A power converter hangs under the robot's deck on each side and needs a guard against spray and stones. The converter itself is IP67. Datum: the deck's underside, on the robot's centre; x runs outboard, y lengthwise.

- Converter: 110 × 70 × 32 deep, centred at x 165, y 0, with terminals to x 104. Its leads rise through the deck at x 90, y ±13, from 20 below it.
- Battery housing: a vertical wall at x 73, with a 3 mm rim against the deck out to x 81.
- Fixing points: M4 threads in the deck at x 115 and 210, y ±79.
- Room: out to x 236, to y ±120, and 190 down. Beyond that the legs and wheels swing.

200 a year, one pattern for both sides.

Since the converter is sealed, the guard only has to shed water and stop stones. One blank of 1.2 mm 5052 is enough, laser-cut and bent, with no welding: the outer wall fits between the side walls with 0.2 mm gaps.

The side walls stand at y ±69, and 19 mm lips turn out from them under the deck for four M4 screws. The outer wall at x 230 leaves 8.8 mm beside the converter. The floor lies 110 mm down, with 77 mm of air above it, and a 23 mm chamfer joins it to the outer wall.

The inner end is open and stops 0.5 mm from the battery housing, which closes it. The top is notched back to x 82 to clear that housing's rim. The box is symmetrical lengthwise, so turned half round it serves the other side.

The part in CadQuery (millimetres):

```python
"""Side box. z is counted up from the ground, so the deck's underside lies at z 380; x and y are as in the brief."""

import math
import cadquery as cq

CLEARANCE = {3: 3.4, 4: 4.5, 5: 5.5, 6: 6.6, 8: 9}  # ISO 273 medium
THIN = 1.2  # thickness and inside radius of bent panels
DECK_Z = 380
BELLY_HALF = 73
BELLY_WAIST = 81
BELLY_RIM_T = 3
BOX_HALF, BOX_OUT, BOX_Z, BOX_CHAMFER = 69, 230, 270, 23
BOX_SCREWS = [(x, y) for x in (115, 210) for y in (-79, 79)]
BELLY_RIM = DECK_Z - BELLY_RIM_T

start, knee, lip = BELLY_HALF + 0.5, BOX_OUT - BOX_CHAMFER, BOX_HALF + 19
bend = 2 * THIN  # outside radius of a bend

# Floor, sides and lips: one half of the bent section, mirrored
tray = (
    cq.Workplane("YZ")
    .workplane(offset=start)
    .moveTo(0, BOX_Z)
    .lineTo(BOX_HALF - bend, BOX_Z)
    .tangentArcPoint((bend, bend))
    .lineTo(BOX_HALF, DECK_Z - THIN - THIN)
    .tangentArcPoint((THIN, THIN))
    .lineTo(lip, DECK_Z - THIN)
    .lineTo(lip, DECK_Z)
    .lineTo(BOX_HALF - THIN + bend, DECK_Z)
    .tangentArcPoint((-bend, -bend))
    .lineTo(BOX_HALF - THIN, BOX_Z + THIN + THIN)
    .tangentArcPoint((-THIN, -THIN))
    .lineTo(0, BOX_Z + THIN)
    .close()
    .extrude(BOX_OUT - start)
    .mirror("XZ", union=True)
)
side_view = (
    cq.Workplane("XZ")
    .polyline([
        (start, BOX_Z),
        (knee - 5, BOX_Z),
        (knee - 5, BOX_Z + 6),
        (knee + 6, BOX_Z + 6),
        (BOX_OUT, BOX_Z + BOX_CHAMFER),
        (BOX_OUT, DECK_Z),
        (start, DECK_Z),
    ])
    .close()
    .extrude(lip, both=True)
)

# Outer wall, bent twice by 45 degrees
shift = THIN * math.tan(math.radians(22.5))
outside = [(knee, BOX_Z), (BOX_OUT, BOX_Z + BOX_CHAMFER)]
inside = [(BOX_OUT - THIN, BOX_Z + BOX_CHAMFER + shift), (knee - shift, BOX_Z + THIN)]


def bends(points):
    """Selects the two edges along y that run through points."""
    a, b = [cq.selectors.NearestToPointSelector((x, 0, z)) for x, z in points]
    return a + b


wall = (
    cq.Workplane("XZ")
    .polyline([
        (knee - 3, BOX_Z),
        *outside,
        (BOX_OUT, DECK_Z - 0.5),
        (BOX_OUT - THIN, DECK_Z - 0.5),
        *inside,
        (knee - 3, BOX_Z + THIN),
    ])
    .close()
    .extrude(BOX_HALF - THIN - 0.2, both=True)
    .edges(bends(outside))
    .fillet(bend)
    .edges(bends(inside))
    .fillet(THIN)
)
bridge = (
    cq.Workplane("XY", origin=(knee - 4, 0, BOX_Z))
    .rect(4, 2 * BOX_HALF - 12)
    .extrude(THIN)
)

# room for the battery housing's rim
rim_room = (
    cq.Workplane("XY", origin=(0, 0, BELLY_RIM - 1))
    .rect(2 * BELLY_WAIST + 2, 2 * lip)
    .extrude(DECK_Z - BELLY_RIM + 1)
)
screw_holes = (
    cq.Workplane("XY", origin=(0, 0, DECK_Z))
    .pushPoints(BOX_SCREWS)
    .circle(CLEARANCE[4] / 2)
    .extrude(-THIN)
)

result = (
    tray.intersect(side_view)
    .union(bridge)
    .union(wall)
    .cut(rim_room)
    .cut(screw_holes)
)
```
